A toy car's motor sits in a brick through which the child can see it. This is the brick's upper shell.

Datum: centre of the brick's underside, z up, output toward -y.
- Closes a tray 15.8 x 31.8 x 2.4 mm. Four barbs, 1.8 mm wide, stand in 4.2 mm notches at y ±8: undersides at z 1.4, tips at x ±7.1. Four stops rise from its corners to z 4.2, out to x ±6.6 and y ±14.6; they hold the motor endwise and locate this shell.
- Steadies a gearmotor 12 mm wide, z 1.9 to 11.9, y -11.3 to 12.7, against 0.037 N m. A sleeve adds 0.1 mm round its first 9 mm.
- Clears the tray's tongue at the -y end, 9.6 mm wide up to z 6.9, and completes a 7.4 mm bearing there for the collar on the motor's shaft: neck 7.2 mm, flange 9.4 mm inside the wall.
- Holds a board 11 x 10 x 0.8 mm, top at z 13.2, by 1.2 mm holes at x ±3.9, y -4.6.
- Admits a 5.1 x 2.5 mm plug at the tail, z 13.5.
- Ends at z 16 with 2 x 4 studs, 4.9 x 1.7 mm, 8 mm pitch.
- Can be reopened; no welding.
- 40,000 a year.

Clear PC shows the motor and is tough enough for snap catches, and injection moulding forms everything in one piece. Walls are 1.2 mm and the roof 1.1 mm.

That leaves 13.4 mm inside for a motor of 12.2 mm over its sleeve, too little for screws. Four loops, 4 mm wide, hang from the side walls into the tray's notches instead. Each has an eye of 2.0 x 1.1 mm that catches 0.4 mm under its barb. The loops' inner edges are chamfered to ride over the barbs.

Ribs hang from the roof. Pairs at the motor's sides reach down to z 4.2 and hold it sideways. Others bear on its front plate and can, so together they take the motor's torque. The two on the can also guide the plug.

The board presses onto two six-sided pegs, 1.4 mm over their corners, which crush in its 1.2 mm holes. Three slides form the openings in sides and tail: eyes, windows, vents, the plug's mouth and a row of 4.9 mm holes.

CAD program (build123d, mm):

```python
"""Motor hood."""

import functools
from build123d import *

PITCH = 8
GAP = 0.1  # each side of a brick stands back from the grid
STUD_D = 4.9
STUD_H = 1.7
STUD_EDGE = 0.25
ROOF = 1.1
RIB = 1.2
HOLE_D = 4.9  # cross hole
HOLE_Z = 5.8
DRAFT = 0.5
CAR_STUDS = 4
N20_W = 12
N20_H = 10
N20_GEARS = 9
N20_CAN = 15
N20_CAP = 1.5  # the plastic end of the can
N20_PLATE = 0.8
N20_FILM = 0.1  # the dust sleeve round the gearbox
MOTOR_W = 2 * PITCH - 2 * GAP
MOTOR_L = 4 * PITCH - 2 * GAP
MOTOR_H = 16
MOTOR_WALL = 1.2
TRAY_H = 2.4
BED_Z = STUD_H + GAP + N20_FILM  # the floor's top, under the gearmotor
OUTPUT_Z = BED_Z + N20_H / 2  # 1.1 above the side holes, so that a pinion on the output meets its gear, 16 away, and the gearmotor clears the studs below
N20_FACE_Y = -11.3  # the case takes an N20 of the greatest length, 26 over its tags
N20_END_Y = N20_FACE_Y + N20_GEARS + N20_CAN
N20_TOP_Z = OUTPUT_Z + N20_H / 2
CASE_PLAY = 0.1
STOP_H = 4.2
TONGUE_W = 9.6
OUTPUT_BORE = 7.4
SIDE_RIB_Y = 4.3
WINDOW_Y = -6.8
WINDOW_Z = 13.3
WINDOW_SIZE = (4.4, 2.2)
WINDOW_FRAME = (5.8, 3.2, 0.4)  # the recess round it
CATCH_Y = PITCH  # four loops of the hood snap over barbs on the floor's edge, between the studs
CATCH_W = 4  # leaves a web between its notch and the studs' pockets
CATCH_LEG = 1
CATCH_PLAY = 0.05
BARB = 0.4
BARB_H = 1
VENT_X = 4.6
VENT_Z = 8
VENT_SIZE = (1.4, 4.6)
MOTOR_BOARD_SIZE = (11, 10, 0.8)
MOTOR_BOARD_PEGS = [(-3.9, -3.2), (3.9, -3.2)]
PEG_D = 1.4  # across the corners of a hexagon, which crush in the hole
PEG_LEAD = 0.2
PEG_HOLE_D = 1.2
PEG_BOSS_D = 2.4
HEADER_PITCH = 2.54
HEADER_PIN = 0.64
HEADER_BAR_H = 3.3
PLUG_L = 14
PLUG_PROUD = 5  # out of a motor block
PLUG_PLAY = 0.1
SOCKET_Z = MOTOR_H - ROOF - HEADER_PITCH / 2 - PLUG_PLAY
MOTOR_HEADER_Y = MOTOR_L / 2 + PLUG_PROUD - PLUG_L - HEADER_BAR_H
MOTOR_BOARD_Y = MOTOR_HEADER_Y - MOTOR_BOARD_SIZE[1] / 2
MOTOR_BOARD_TOP = SOCKET_Z - HEADER_PIN / 2
ON = (Align.CENTER, Align.CENTER, Align.MIN)


@functools.cache
def stud(bore=0):
    with BuildPart() as part:
        Cylinder(STUD_D / 2, STUD_H, align=ON)
        fillet(part.edges().sort_by(Axis.Z)[-1], STUD_EDGE)
        if bore:
            Hole(bore / 2)
    return part.part


def hood_slot():
    """The opening for the tray's tongue and the collar."""
    with BuildPart() as slot:
        with BuildSketch(Plane.XZ.offset(MOTOR_L / 2)):
            with Locations((0, TRAY_H)):
                Trapezoid(TONGUE_W + 2 * CASE_PLAY, OUTPUT_Z - TRAY_H, 90 - DRAFT, align=(Align.CENTER, Align.MIN))
            with Locations((0, OUTPUT_Z)):
                Circle(OUTPUT_BORE / 2)
        extrude(amount=1.5 * MOTOR_WALL, both=True)
    return slot.part


def hood_side_openings():
    """Seen along x: a window, the eyes of two catches, and three holes on the cross-hole grid; the gearmotor leaves no depth for a pin in them."""
    with BuildSketch(Plane.YZ) as openings:
        with Locations((0, TRAY_H - BARB_H / 2)), GridLocations(2 * CATCH_Y, 0, 2, 1):
            Rectangle(CATCH_W - 2 * CATCH_LEG, BARB_H + 2 * CATCH_PLAY)
        with Locations((0, HOLE_Z)), GridLocations(PITCH, 0, 3, 1):
            Circle(HOLE_D / 2)
        with Locations((WINDOW_Y, WINDOW_Z)):
            Rectangle(*WINDOW_SIZE)
    return openings.sketch


def window_recess(side):
    wide, high, deep = WINDOW_FRAME
    with BuildPart() as recess:
        with Locations((side * (MOTOR_W / 2 - deep + PITCH / 2), WINDOW_Y, WINDOW_Z)):
            Box(PITCH, wide, high)
    return recess.part


def hood_tail_openings():
    """On the tail's face: a round hole, two vents and the plug's mouth."""
    with BuildSketch(Plane.XZ.offset(-MOTOR_L / 2)) as openings:
        with Locations((0, HOLE_Z)):
            Circle(HOLE_D / 2)
        with Locations((0, VENT_Z)), GridLocations(2 * VENT_X, 0, 2, 1):
            SlotOverall(VENT_SIZE[1], VENT_SIZE[0], rotation=90)
        with Locations((0, SOCKET_Z)):
            Rectangle(2 * (HEADER_PITCH + PLUG_PLAY), HEADER_PITCH + 2 * PLUG_PLAY)
    return openings.sketch


def board_peg():
    with BuildPart() as peg:
        for depth, d in ((0, PEG_D), (MOTOR_BOARD_SIZE[2] - PEG_LEAD, PEG_D), (MOTOR_BOARD_SIZE[2], PEG_HOLE_D - 0.1)):
            with BuildSketch(Plane.XY.offset(-depth)):
                RegularPolygon(d / 2, 6)
        loft(ruled=True)
    return peg.part


def catch_loop():
    """On the +x side, before its eye is cut. The inner face is chamfered to ride over the barb and to clear the notch's corners."""
    with BuildPart() as loop:
        with Locations(((MOTOR_W - MOTOR_WALL) / 2, 0, GAP)):
            Box(MOTOR_WALL, CATCH_W, TRAY_H - GAP, align=ON)
        chamfer(loop.faces().sort_by(Axis.X)[0].edges().sort_by(Axis.Z)[:-1], BARB)
    return loop.part


ceiling = MOTOR_H - ROOF
guide_l = N20_END_Y - N20_CAP - MOTOR_HEADER_Y
with BuildPart() as part:
    with BuildSketch(Plane.XY.offset(TRAY_H)):
        Rectangle(MOTOR_W, MOTOR_L)
    extrude(amount=MOTOR_H - TRAY_H, taper=DRAFT)
    with BuildSketch(Plane.XY.offset(TRAY_H)):
        Rectangle(MOTOR_W - 2 * MOTOR_WALL, MOTOR_L - 2 * MOTOR_WALL)
    extrude(amount=ceiling - TRAY_H, taper=DRAFT, mode=Mode.SUBTRACT)
    add(hood_slot(), mode=Mode.SUBTRACT)
    with GridLocations(0, 2 * CATCH_Y, 1, 2), PolarLocations(0, 2):
        add(catch_loop())
    for side in (-1, 1):
        add(window_recess(side), mode=Mode.SUBTRACT)
        extrude(hood_side_openings(), MOTOR_W, dir=(side, 0, 0), mode=Mode.SUBTRACT)
    extrude(hood_tail_openings(), 1.5 * MOTOR_WALL, dir=(0, -1, 0), mode=Mode.SUBTRACT)
    with BuildSketch(Plane.XY.offset(ceiling)):  # ribs at the gearmotor's sides
        for y, play in ((-SIDE_RIB_Y, CASE_PLAY + 2 * N20_FILM), (SIDE_RIB_Y, 2 * CASE_PLAY)):  # the can varies more than the gearbox
            with Locations((0, y)), GridLocations(N20_W + RIB + play, 0, 2, 1):
                Rectangle(RIB, RIB)
    extrude(amount=STOP_H - ceiling, taper=DRAFT)
    with BuildSketch(Plane.XY.offset(ceiling)):  # a rib bears on its front plate
        with Locations((0, N20_FACE_Y + N20_PLATE / 2)):
            Rectangle(N20_H, RIB)
    extrude(amount=N20_TOP_Z + N20_FILM - ceiling, taper=DRAFT)
    with BuildSketch(Plane.XY.offset(ceiling)):  # two bear on its can and guide the plug
        with Locations((0, MOTOR_HEADER_Y + guide_l / 2 + 0.2)), GridLocations(2 * (HEADER_PITCH + PLUG_PLAY) + RIB, 0, 2, 1):
            Rectangle(RIB, guide_l)
    extrude(amount=N20_TOP_Z - ceiling, taper=DRAFT)
    with Locations(*[(x, MOTOR_BOARD_Y + y, MOTOR_BOARD_TOP) for x, y in MOTOR_BOARD_PEGS]):
        Cylinder(PEG_BOSS_D / 2, ceiling - MOTOR_BOARD_TOP, align=ON)
        add(board_peg())
    with Locations((0, 0, MOTOR_H)), GridLocations(PITCH, PITCH, 2, CAR_STUDS):
        add(stud())

result = part.part
```
